- The rear loading door of a meal cabinet, 100 a year.
- Datum: the cabinet's rear edge, its centre line and the ground. Left and right are as seen from the cabinet's front, so from behind the hinges are on the right.
- Cabinet: 700 mm wide. The hatch to cover is 536 wide, from 480 to 1,340 high.
- Two weld-on lift-off hinges, 12 mm thick and 60 long, centred at 450 and 1,430. Their axis is 6 outside the cabinet's left side and 1 behind its edge. The upper half of each belongs to the door.
- A snap-in pull near the right side at mid-height: it needs a 50 x 120 mm opening, corners 5, and 30 mm behind.
- Inside it carries two upright sheet fins, 0.9 kg each, and a strike for a 20 N magnetic catch on the right side wall, 26 behind the cabinet's edge.
- It must stay within 140 mm of the cabinet's edge.
- Opened many times a day, wiped down, light to swing.

A light door of this size wants thin sheet with depth. I fold one blank of 0.8 mm DC01 into a pan, 700 x 1,010 mm and 100 deep. The deep rim keeps the thin face from bending, and gives the pull, the strike and the fins their room. The pan weighs about 1.05 m² × 6.3 kg/m² = 6.6 kg.

It reaches from 450 to 1,460, past the hatch on all sides, and ends level with the outer ends of its two hinge halves. With the fins and a stiffener of 0.6 kg it weighs about 9.0 kg. Its middle hangs 356 mm from the hinge axis, so each hinge takes 88 × 0.356 / 0.98 = 32 N sideways.

The pan alone would be too limp in twist. With an open back it resists it only as flat sheet does, with about 1,210 × 0.8³ / 3 = 210 mm⁴, so a few newtons at a free corner would move it by several centimetres. A hat section of the same sheet, 60 mm wide and 25 deep with 15 mm flanges, is therefore spot-welded across the inside of the face at 1,250, above the fins. Closed by the face, it has 4 × 1,500² × 0.8 / 170 = 42,000 mm⁴. With three corners held, 10 N at the fourth then moves it by about 10 × 1,010² × 700 / (80,000 × 42,000) = 2.1 mm.

At each end the hat's crown is bent into a 15 mm tab and spot-welded to the side rim. With loose ends the hat would skew, and lose much of its stiffness. Its sides and flanges stop 4 mm short of the rims, so that the wash before coating runs out.

The hinges sit at the left corners, where a folded pan is open. All four corners are therefore welded shut after bending, and the hinge webs get closed metal. The pull's opening is 290 mm from the middle, far from the hinges, so the catch gives way to a small force. The door is powder coated.

The part in CadQuery (millimetres):

```python
"""Door, lying on its rim.

z = 0 is the rim, 2 behind the cabinet's edge, and z points away from the cabinet.
The origin is on the centre line, 955 above the ground; y points up, and x to the cabinet's left, where the hinges are.
"""

import cadquery as cq

CAB_HALF = 350
DOOR_Z = (450, 1460)
DOOR_DEPTH = 100
DOOR_T = 0.8
PULL = (50, 120, 30)
PULL_X = 290
STIFFENER, STIFFENER_Y = (60, 25, 15), 295  # width, depth and flanges; it lies above the fins
STIFFENER_TAB, STIFFENER_GAP = 15, 4  # the gap to the side rims lets the wash out
Z = cq.Vector(0, 0, 1)


def folded(path, thickness, radius=None):
    """A bent sheet's section: path is one face, and the metal lies to its left."""
    path, radius = [cq.Vector(*p) for p in path], radius or thickness
    lefts = [Z.cross((b - a).normalized()) for a, b in zip(path, path[1:])]
    other = [p + (a + b) * (thickness / (1 + a.dot(b))) for p, a, b in zip(path, lefts[:1] + lefts, lefts + lefts[-1:])]
    section = cq.Sketch().polygon([*path, *other[::-1], path[0]])
    for p, q, a, b in zip(path[1:], other[1:], lefts, lefts[1:]):
        outer, inner = (p, q) if a.cross(b).z > 0 else (q, p)
        for corner, r in ((inner, radius), (outer, radius + thickness)):
            section = section.vertices(cq.selectors.NearestToPointSelector(corner.toTuple())).fillet(r).reset()
    return section


def make_pan(wide, high, deep, thickness, radius):
    """A sheet with its four sides folded down from z = deep."""
    pan = cq.Workplane()
    for plane, span, run in (("XZ", wide, high), ("YZ", high, wide)):
        path = [(span / 2, 0), (span / 2, deep), (-span / 2, deep), (-span / 2, 0)]
        section = folded(path, thickness, radius)
        sheet = cq.Workplane(plane).placeSketch(section).extrude(run / 2 - thickness - radius, both=True)
        pan = pan.union(sheet) if pan.solids().size() else sheet
    return pan


def make_stiffener():
    """A hat section along x, with its flanges under z = 0; at each end its crown is bent into a tab that lies on the side rim."""
    wide, deep, flange = STIFFENER
    half, end, crown = wide / 2, CAB_HALF - DOOR_T, DOOR_T - deep
    hat = [(-half - flange, -DOOR_T), (-half, -DOOR_T), (-half, -deep), (half, -deep), (half, -DOOR_T), (half + flange, -DOOR_T)]
    tabs = [(end, crown - STIFFENER_TAB), (end, crown), (-end, crown), (-end, crown - STIFFENER_TAB)]
    return (
        cq.Workplane("YZ")
        .placeSketch(folded(hat, DOOR_T))
        .extrude(end - STIFFENER_GAP, both=True)
        .union(cq.Workplane("XZ").placeSketch(folded(tabs, DOOR_T)).extrude(half - 2 * DOOR_T, both=True))
    )


# for the pull
pull = cq.Workplane().center(-PULL_X, 0).rect(*PULL[:2]).extrude(DOOR_DEPTH).edges("|Z").fillet(5)

door = (
    make_pan(2 * CAB_HALF, DOOR_Z[1] - DOOR_Z[0], DOOR_DEPTH, DOOR_T, DOOR_T)
    .union(make_stiffener().translate((0, STIFFENER_Y, DOOR_DEPTH - DOOR_T)))  # spot-welded to the face and the side rims
    .cut(pull)
)

result = door
```
